- Holds a clip for heater leads beside the back of a hot vacuum chamber, inside its insulation.
- Datum: the chamber's rear edge; distances outward from it, and backward from the face of its back plate.
- The leads run 36 mm outside the edge, in line with bushes further forward, and so clear the ends of the ribs on the back.
- The clip's M4 x 6 screw sits 15 mm nearer the edge than the leads. The clip is 1 mm thick under the screw, and up to 9 mm high round its bundle.
- The back plate is a 4 mm stainless vacuum wall that must stay whole.
- Room: insulation starts 18 mm behind the plate and 52 mm outside the edge. On the plate, heating plates come to 40 mm from the edge.
- Load: the leads' weight, under 1 N.
- Up to 250 °C.
- Eleven per oven, 3,300 a year.

The clip's screw belongs 36 - 15 = 21 mm outside the chamber, where there is nothing to screw into. A small flat tab, welded to the back plate, puts a thread there.

It is laser cut from 4 mm 304, 46 x 18 mm, then drilled and tapped M4. Stainless stands the heat and welds to the chamber without a foreign metal.

- **Lap of 16 mm** on the back plate gives the weld its length and stays 24 mm clear of the heating plates.
- **4 mm thick** gives the screw 4 / 0.7 = 5.7 turns. With the clip on top it is at most 4 + 9 = 13 mm high, inside the 18 mm that the insulation leaves.
- **The thread can go right through.** The screw's end comes out 1 mm beyond the tab, but in free space beside the chamber, so it never touches the vacuum wall.

No fold is needed, and all eleven are alike.

CAD program (FreeCAD, mm):

```python
"""Lead bracket. Welded on the chamber's back, it carries a clip of the heaters' leads out past the ribs' ends

x = 0 is the screw's axis, 21 mm outside the chamber's edge, and x points outward; z = 0 is the back plate's face, and z points backward."""

import FreeCAD as App
import Part
from FreeCAD import Vector

CHAMBER = 600
WALL = 4
OUTER = CHAMBER / 2 + WALL
DUCT = OUTER + 36
CLIP_REACH = 15
LEAD_BRACKET_W, LEAD_BRACKET_LAP = 18, 16


def slab(length, width, radius, z0, z1, at=(0, 0)):
    """Rectangle with round corners, from z0 to z1."""
    corner = Vector(at[0] - length / 2, at[1] - width / 2, z0)
    box = Part.makeBox(length, width, z1 - z0, corner)
    upright = [e for e in box.Edges if e.BoundBox.ZLength > (z1 - z0) / 2]
    return box.makeFillet(radius, upright)


length = DUCT - CLIP_REACH - OUTER + LEAD_BRACKET_LAP + LEAD_BRACKET_W / 2
part = slab(length, LEAD_BRACKET_W, 3, 0, WALL, at=((LEAD_BRACKET_W - length) / 2, 0))
part = part.cut(Part.makeCylinder(2, WALL + 2, Vector(0, 0, -1)))

result = part
Part.show(result)
```
